In a trip-free switch, this lever anchors the closing toggle while latched and lets it collapse when released. Coordinates (x, z) are in mm from its pivot, for the latched position; z points to the front.

- Pivot: 4 mm pin, between sleeves 2.2 apart.
- Toggle links: on a 4 mm rivet at (−13, 16.6).
- Latch: its hook bears down at (−31.3, 1.6), with 1.2 of overlap and up to about 80 N. It pivots at (−36, −5.5) and must be held 9° aside while the lever is released.
- Knee pin: 4 mm; it arrives at (−8.2, −5.9), moving toward +x, and must stop there.
- Released swing: 30°, nose toward the front, ended by a fixed 4 mm pin at (7.5, 0.7).
- Reset: a 4 mm pin, at (−5.6, 16.7) with the handle at OFF, moves toward −x and must push the nose 1.7° below its latched place.
- 10,000 greased operations; 100,000 pieces a year.

Every task here is an edge or a hole in one plane, so the lever is a flat blank of DC01 steel. At 2 mm thick it has 0.2 mm of play between the sleeves. The edges slide and take blows, so it is case hardened 0.3 mm deep over a tough core.

The nose carries the hook on a face sloped by 2°, which helps to throw the hook off when the latch is freed. Below it, a flank at a radius of about 31.3 mm holds the latch aside during the released swing.

One edge lies a pin's radius beyond the knee's final place and stops it. Another meets the fixed pin after 30°. A straight reset edge stands 0.05 mm from the reset pin at OFF.

The neck behind the nose is about 5.5 mm deep at its narrowest. With 80 N at 5 mm it sees 400/10 = 40 MPa.

CAD program (build123d, mm):

```python
"""Cradle."""

from math import cos, radians
from build123d import *

WIDTH = 104.9
YOKE_AT = Vector(68, 41)
CRADLE_AT = Vector(82, 50)
HANGER_AT = Vector(69, 66.6)
OFF = 9.5
LOCKED = -78
TRIPPED = -30
UPPER_L = 23
CRADLE_T = 2
PLAY = 0.1
PIN_D = 4
RESET_PIN = Vector(12.5, 24)
FLANK_R = 31.3
NOSE_ANGLE = 177
HOOK_SLOPE = 2
STOP_ANGLE = 5


def turned(angle, x, y=0):
    return Vector(x, y).rotate(Axis.Z, angle)


def corner(v, *radius):
    return (v.X, v.Y, *radius)


RESET_AT = YOKE_AT + RESET_PIN.rotate(Axis.Z, OFF)
NOSE_AT = CRADLE_AT + turned(NOSE_ANGLE, FLANK_R)
RESET_EDGE = RESET_AT.X - CRADLE_AT.X - PIN_D / 2 - 0.05


def outline(corners):
    """A face from (x, y) or (x, y, radius) corners."""
    anticlockwise = sum(a[0] * b[1] - a[1] * b[0] for a, b in zip(corners, corners[1:] + corners[:1])) > 0
    with BuildSketch() as face:
        Polygon(*[c[:2] for c in (corners if anticlockwise else corners[::-1])], align=None)
        for x, y, radius in [c for c in corners if len(c) == 3]:
            fillet(face.vertices().sort_by_distance((x, y, 0))[0], radius)
    return face.face()


def across(corners, width, y=0, mode=Mode.ADD):
    """Extrudes a side view (x, z) to a width centred on y."""
    return extrude(Plane.XZ.offset(-y - width / 2) * outline(corners), width, mode=mode)


def rod(point, d, length, y=0, mode=Mode.ADD):
    """A cylinder along y through (x, z)."""
    with Locations((Vector(point).X, y, Vector(point).Y)):
        return Cylinder(d / 2, length, rotation=(90, 0, 0), mode=mode)


def cross_hole(point, d):
    rod(point, d, WIDTH, mode=Mode.SUBTRACT)


def cradle_outline():
    """About its pivot: latch step, a flank that holds the tripped latch aside, knee stop, stop face and reset edge."""
    nose, hanger = NOSE_AT - CRADLE_AT, HANGER_AT - CRADLE_AT
    top, stop = hanger.Y + 4.8, STOP_ANGLE - TRIPPED
    return [corner(nose + turned(HOOK_SLOPE, 3), 1), corner(nose), corner(turned(NOSE_ANGLE + 7, FLANK_R / cos(radians(6.5))), FLANK_R - 2),
            corner(turned(NOSE_ANGLE + 13, FLANK_R, 2), 1.5), (-25, -9, 1.5), (-25, -1, 3),
            corner(hanger + turned(LOCKED, UPPER_L - 4.5, PIN_D / 2), 2), corner(hanger + turned(LOCKED, UPPER_L + 1.8, PIN_D / 2), 1),
            (4.8, -3.6, 4), corner(turned(stop, 4.6, PIN_D / 2), 1), corner(turned(stop, 8.8, PIN_D / 2), 0.5), (1, 8.8, 2),
            (RESET_EDGE, 9.5, 1.5), (RESET_EDGE, hanger.Y + 1, 1), (RESET_EDGE - 2, top - 1, 2), (hanger.X - 3.5, top, 4)]


CRADLE_HOLES = [((0, 0), PIN_D + PLAY), (corner(HANGER_AT - CRADLE_AT), PIN_D + PLAY)]
corners = cradle_outline()
t = CRADLE_T
holes = CRADLE_HOLES

with BuildPart() as blank:
    across(corners, t)
    for point, d in holes:
        cross_hole(point, d)

result = blank.part
```
